Design the hollow shaft that carries the rotor of a robot's joint motor and drives its gearbox. Measure from the front face of the front bearing, positive to the rear.

- Two ball bearings, 20 × 32 × 7 mm, occupy 0 to 7 mm and 14.5 to 21.5 mm.
- The rotor's hub, bored 19.97 mm, sits from 23.5 to 28.5 mm.
- The bought sun gear has a 16.96 mm stem reaching from −0.5 to 11.5 mm. Under its collar are two opposite dogs, 4.88 mm wide, that reach back to 1.8 mm. The stem must not swell the front bearing's seat.
- A 13.5 mm tube passes through the middle and turns at another speed.
- A ring on that tube starts at 28.9 mm; stay clear of it.
- Peak torque is 8.9 N m, top speed 3,300 rpm. The inside is greased and dry.
- Yearly need: 450.

Between a 17 mm bore for the sun's stem and 20 mm bearings only 1.5 mm of wall is left, so I choose pre-hardened 42CrMo4. Torsion is low: 8.9 N m makes about 12 MPa in that tube.

The stem slides in with 0.04 mm of play and is bonded. A press fit would spread the thin wall under the bearing. A slot across the front end, 5 mm wide and 2.5 mm deep, takes the dogs. If the bond carried nothing, their flanks would see about 150 MPa.

The shaft is turned and bored from bar. A 22.5 mm collar, 7.5 mm long, spaces the two bearings. The seats on either side are 20.01 mm and ground in one setting, so that they run true to each other. The rear seat runs on to 28.5 mm and also carries the rotor's hub, which leaves 0.4 mm to the slower ring.

The part in CadQuery (millimetres):

```python
"""Large rotor shaft. z points to the front, and the front face of the front bearing lies at z = -35."""

import cadquery as cq

bearing_width = 13
gear_width = 16
shield = 2.5
stack = 20
overhang = 3.5
pin_room = 1.2  # the sockets' pins stand over the end turns, so stator and gear screws lie this much further from the board
rotor_bearing = (20, 32, 7)
shaft_bore = 17
SUN_DOG = (5, 2.5)  # the slot across the rotor shaft's end, which drives the sun: wide, deep
PROUD = 1  # the output stands this far out of the housing
LIP = 3.5  # housing's front wall, which holds the seal

z_bearing = -PROUD - LIP
z_gear = z_bearing - bearing_width
z_shield = z_gear - gear_width
z_heads = z_shield - shield + pin_room  # seats of the gear screws on the shield's rim
z_stack = z_heads - 2.5 - overhang
z_rotor = z_stack - pin_room - stack - 1.5  # rear face of rotor cup and shaft
z_bearings = (z_shield - 1.5 - rotor_bearing[2], z_rotor + 7)  # rear faces of the rotor's two bearings

d, front = rotor_bearing[0] + 0.01, z_shield - 1  # k5 seats
collar = (z_bearings[0], z_bearings[1] + rotor_bearing[2])
wide, deep = SUN_DOG

shaft = (
    cq.Workplane("XZ")
    .polyline([
        (shaft_bore / 2, front),
        (d / 2, front),
        (d / 2, collar[0]),
        (d / 2 + 1.25, collar[0]),
        (d / 2 + 1.25, collar[1]),
        (d / 2, collar[1]),
        (d / 2, z_rotor),
        (shaft_bore / 2, z_rotor),
    ])
    .close()
    .revolve(360, (0, 0, 0), (0, 1, 0))
    .faces(">Z").edges().chamfer(0.3)
    .faces("<Z").edges(cq.selectors.RadiusNthSelector(1)).chamfer(0.3)
)

slot = (
    cq.Workplane("XY", origin=(0, 0, front - deep))
    .rect(2 * shaft_bore, wide)
    .extrude(deep)
)

result = shaft.cut(slot)
```
